- Body of a four-head diaphragm pump; 3,000 a year. Datum: shaft axis and mid-length, +y toward the motor.
- Crank: sweeps 45 mm and slides in from the motor end with its rods on. Rod feet are 13 mm wide and reach 37.75 mm from the axis.
- Heads: above at y = −27.15 and 34.65, below at −34.65 and 27.15. Each has a cover 60.8 mm across and 9.5 thick, flush with a face 53 mm from the axis, over a diaphragm 60.6 mm across, clamped to 1 mm.
- Each cover has three 9.2 mm lugs on a 61 mm circle, one single and two at ±150° from it. The single lug points to +x, on the front lower head to −x.
- A 49 mm wide fork key must reach the diaphragm's support.
- Housing covers: M5 screws at x = ±28.3, y = 0 and ±61.
- Ends at y = ±66: M6 screws on a 41 mm square in front, 44 mm behind; 47 mm registers; a 50 × 2 mm rim in front.
- Side covers: 2 mm thick and 99 mm high at their edges, flush with the 80 mm wide top and bottom.
- Side at x = −30: M4 screws hold the protective earth lead at y = 60, z = −14 and the capacitor at y = 0, z = 14.
- Rods load each head with 180 N.

The crank must pass through lengthwise with its rods on, so the inside is nearly the same along the whole length. That suits an extrusion in 6063-T6, sawn and then milled, and avoids a large casting die. A 47 mm bore clears the 45 mm crank. Slots 22 mm wide open into cross voids that end 38.5 mm from the axis, just beyond the rod feet.

Each head gets a 61 mm seat, 10.5 mm deep: 9.5 for the cover and 1 for the squeezed diaphragm. Inside 55 mm the seat falls away on a 5 mm radius, to a slope of 17° where it meets the bore, so the rubber bends over it gently. The 52 mm bore below lets the fork key pass. Three 9.5 mm pockets take the lugs and admit the cover one way round only.

The sides are waisted to 60 mm, which saves metal and leaves a bay on each side. M5 threads are 13 mm deep and M6 threads 14 mm, enough for aluminium.

The model, in build123d:

```python
"""Crankcase."""

from math import cos, radians, sin, tan
from build123d import *

WALL = 2
PITCH = {4: 0.7, 5: 0.8, 6: 1, 8: 1.25}
CASE_X, CASE_Y, CASE_Z = 40, 66, 53  # half sizes
EAR = 3
WAIST_X, VOID_Z, VOID_W, VOID_H = 30, 33, 44, 11
REGISTER_D, ROD_SLOT = 47, 22  # the finished crank slides in lengthwise with its rods
END_PITCH, END_THREAD = 41, 14
FLANGE_PITCH = 44  # these screws go in past the rotor
HEAD_Y = 30.9  # middle of each crank
HEAD_BORE, HEAD_DEPTH, SEAT_D = 52, 22, 61
SEAT_FLAT, SEAT_ROLL = 55, 5  # inside this diameter the seat falls away on a radius
CLAMPED_T = 1
HEAD_T = 9.5
STOP_ANGLES = (0, 150, 210)
STOP_POCKET = 9.5
SEAT_H = HEAD_T + CLAMPED_T
ROD_BEARING = (20, 23.8, 32, 7)
SPACER_T = 0.5
STAGGER = (ROD_BEARING[3] + SPACER_T) / 2  # upper and lower heads are staggered, so that each stands in line with its rod's bearing
CARRIER_RIM = 50
CARRIER_RIM_T = 2
BOLT_X = 28.3
BOLT_Y = 61
BOLT_THREAD = 13
PORT_X = 12
LONG, SHORT = 103.5, 42
UPPER = [(-PORT_X, -1, LONG), (PORT_X, -1, LONG)], [(STAGGER - HEAD_Y, -PORT_X, -1), (STAGGER + HEAD_Y, -PORT_X, -1)]
LOWER = [(-PORT_X, -1, SHORT), (PORT_X, -1, LONG), (-PORT_X, 1, SHORT)], [(-STAGGER - HEAD_Y, -PORT_X, -1), (HEAD_Y - STAGGER, PORT_X, 1)]
EARTH_AT = (60, -14)
CAPACITOR_AT = (0, 14)
DOWN = (Align.CENTER, Align.CENTER, Align.MAX)
CUT = Mode.SUBTRACT


def polar(r, angle):
    return r * cos(radians(angle)), r * sin(radians(angle))


def outline(points, mode=Mode.ADD):
    """A polygon in the open sketch; a third number rounds that corner."""
    with BuildSketch() as s:
        with BuildLine():
            Polyline([p[:2] for p in points], close=True)
        make_face()
        for p in points:
            if len(p) > 2 and p[2]:
                fillet(s.vertices().sort_by_distance((*p[:2], 0))[0], p[2])
    face = s.face()
    add(face if face.normal_at().Z > 0 else -face, mode=mode)


def turned(points, mode=Mode.ADD):
    """An (r, z) outline, revolved about z in the open part."""
    with BuildSketch(Plane.XZ) as s:
        outline(points)
    revolve(s.sketch, Axis.Z, mode=mode)


def revolved(points):
    with BuildPart() as p:
        turned(points)
    return p.part


def drilled(d, depth, thread=0, thread_depth=0):
    """The room of a blind hole below z = 0, with its 140 degree point and its thread."""
    with BuildPart() as p:
        turned([(0, 0), (d / 2, 0), (d / 2, -depth), (0, -depth - d / 2 * tan(radians(20)))])
        if thread:
            Cylinder(thread / 2, thread_depth, align=DOWN)
    return p.part


def tapped(d, depth):
    return drilled(d - PITCH[d], depth + 2 * PITCH[d], d, depth)


def case_section(stock=0):
    top, floor, roof = CASE_Z + stock, VOID_Z - VOID_H / 2, VOID_Z + VOID_H / 2
    with BuildSketch() as s:
        outline([(ROD_SLOT / 2, 0), (WAIST_X, 0), (WAIST_X, VOID_Z, 3), (CASE_X - WALL, VOID_Z + 8, 2), (CASE_X - WALL, CASE_Z - EAR),
                 (CASE_X, CASE_Z - EAR), (CASE_X, top), (0, top), (0, roof), (VOID_W / 2, roof, 3), (VOID_W / 2, floor, 3), (ROD_SLOT / 2, floor, 3)])
        mirror(about=Plane.YZ)
        mirror(about=Plane.XZ)
        Circle(REGISTER_D / 2 - stock, mode=CUT)
    return s.sketch


def head_places(heads):
    return [Pos(0, y) * Rot(0, 0, 180 * (inlet > 0)) for y, inlet, _ in heads]


def stop_places():
    return [Pos(*polar(SEAT_D / 2, a)) for a in STOP_ANGLES]


edge = SEAT_FLAT / 2 - SEAT_ROLL
seat = revolved([(0, 0), (SEAT_D / 2, 0), (SEAT_D / 2, -SEAT_H), (edge, -SEAT_H, SEAT_ROLL), (edge, -HEAD_DEPTH), (0, -HEAD_DEPTH)])
with BuildPart() as p:
    extrude(Plane.XZ * case_section(), CASE_Y, both=True)
    for a, (_, heads) in (0, UPPER), (180, LOWER):
        with Locations(Rot(0, a, 0) * Pos(0, 0, CASE_Z)):
            with Locations(*head_places(heads)):
                Hole(HEAD_BORE / 2, HEAD_DEPTH)
                add(seat, mode=CUT)
                with Locations(*stop_places()):
                    Hole(STOP_POCKET / 2, HEAD_T)
            with GridLocations(2 * BOLT_X, BOLT_Y, 2, 3):
                add(tapped(5, BOLT_THREAD), mode=CUT)
    with Locations(Plane.XZ.offset(CASE_Y)):
        Hole(CARRIER_RIM / 2 + 0.1, CARRIER_RIM_T)
    for a, pitch in (90, END_PITCH), (-90, FLANGE_PITCH):
        with Locations(Rot(a, 0, 0) * Pos(0, 0, CASE_Y)), GridLocations(pitch, pitch, 2, 2):
            add(tapped(6, END_THREAD), mode=CUT)
    with BuildSketch(Plane.YZ.offset(-WAIST_X)):
        with Locations(EARTH_AT, CAPACITOR_AT):
            Circle(2)  # M4 threads, drawn at their full diameter
    extrude(amount=WAIST_X, mode=CUT)

result = p.part
```
